We need the plate that closes the top of a quadcopter's body and ties its four arm hinges together. Take the body's centre as datum, x across and y lengthwise.

Each hinge lies on a 45 degree diagonal and has four M3 threads under the plate, 91 and 119 mm out and 9.5 mm to either side of the diagonal. At full thrust each hinge pushes toward the centre with about 120 N in the plane of the plate. Panel posts with M3 threads stand at (±37, ±91) and (±81, ±40). An electronics deck above is held by M3 screws at (±34, ±52).

Cables with plugs rise through the plate within 15 mm of the centre line, at y = ±67 to ±72. The end panels' inner faces are at y = ±100.2. The side panels end under the plate, with their outer faces at x = ±89. It flies, so weight counts, and it lives outdoors in dry weather. Yearly need: 100.

The load is in plane and small, so this is a flat sheet job: 2 mm aluminium 6061, laser cut, then anodised for outdoor use. At the outer hinge screws 29.6 mm of width is left beside the holes, and 120 N over 29.6 x 2 mm is 2 MPa.

That leaves most of the middle free to cut away. Eight rounded windows take out weight and leave ribs where the forces and screws are: 12 mm wide in line with the deck screws at y = ±52, and 13 mm lengthwise between the middle and side windows. The narrowest ribs are the 8 mm left across the plate at y = 0. Even if one of them took the whole 120 N, that would be 120 / (8 x 2) = 7.5 MPa, still far below yield. The two end windows, 60 x 26 mm at y = ±71, also let the cables and their plugs through.

The corners run out along the diagonals to 124 mm, 5 mm past the last hinge screws. The ends stop at y = ±100, just inside the panels. All 28 screw holes are 3.4 mm, so hinges, posts and deck can settle before tightening. Outside corners have a 3 mm radius.

The model, in FreeCAD:

```python
"""Upper plate."""

import math
import FreeCAD as App
import Part
from FreeCAD import Vector

CLEAR = {2: 2.4, 2.5: 2.9, 3: 3.4}  # clearance holes, ISO 273 medium
PLATE_T = 2
PLATE_X, PLATE_Y = 89, 100  # half width, half length
EAR_U, EAR_V = 124, 14  # the plates' corners, along and across each arm
HEADINGS = [45, 135, 225, 315]  # the hinges' diagonals, in degrees from +x
END_POSTS = [(sx * 37, sy * 91) for sy in (-1, 1) for sx in (-1, 1)]
SIDE_POSTS = [(sx * 81, sy * 40) for sx in (-1, 1) for sy in (-1, 1)]
CHEEK_T, CHEEK_GAP = 6, 13
CHEEK_SCREW_U = (91, 119)
CHEEK_V = (CHEEK_GAP + CHEEK_T) / 2
HINGE_SCREWS = [(u, sv * CHEEK_V) for u in CHEEK_SCREW_U for sv in (-1, 1)]
DECK_HOLES = (68, 104)


def holes(d, places):
    return [Part.makeCylinder(d / 2, PLATE_T + 2, Vector(x, y, -1)) for x, y in places]


def round_corners(solid, radius):
    upright = [e for e in solid.Edges if abs(e.Vertexes[0].Z - e.Vertexes[-1].Z) > 1]
    return solid.makeFillet(radius, upright)


def windows(length, width, radius, places):
    return [
        round_corners(Part.makeBox(length, width, PLATE_T + 2, Vector(x - length / 2, y - width / 2, -1)), radius)
        for x, y in places
    ]


def both_sides(points):
    return [*points, *[(-x, y) for x, y in reversed(points)]]


def grid(size, middle=(0, 0)):
    return [(middle[0] + sx * size[0] / 2, middle[1] + sy * size[1] / 2) for sy in (-1, 1) for sx in (-1, 1)]


def turned(point, angle):
    c, s = math.cos(math.radians(angle)), math.sin(math.radians(angle))
    return (point[0] * c - point[1] * s, point[0] * s + point[1] * c)


FRAME_SCREWS = [turned(place, heading) for heading in HEADINGS for place in HINGE_SCREWS]


def frame_outline():
    ear = turned((EAR_U, -EAR_V), 45)
    quarter = [(PLATE_X, ear[1] - ear[0] + PLATE_X), ear, (EAR_U * math.sqrt(2) - PLATE_Y, PLATE_Y)]
    points = [Vector(x, y, 0) for x, y in both_sides([*[(x, -y) for x, y in reversed(quarter)], *quarter])]
    face = Part.Face(Part.makePolygon([*points, points[0]]))
    return round_corners(face.extrude(Vector(0, 0, PLATE_T)), 3)


cuts = holes(CLEAR[3], FRAME_SCREWS + END_POSTS + SIDE_POSTS)
cuts += holes(CLEAR[3], grid(DECK_HOLES))
cuts += windows(60, 26, 8, [(0, -71), (0, 71)])  # lightening windows
cuts += windows(34, 40, 8, grid((116, 48)))
cuts += windows(56, 42, 8, [(0, -25), (0, 25)])
plate = frame_outline().cut(cuts)

result = plate
Part.show(result)
```
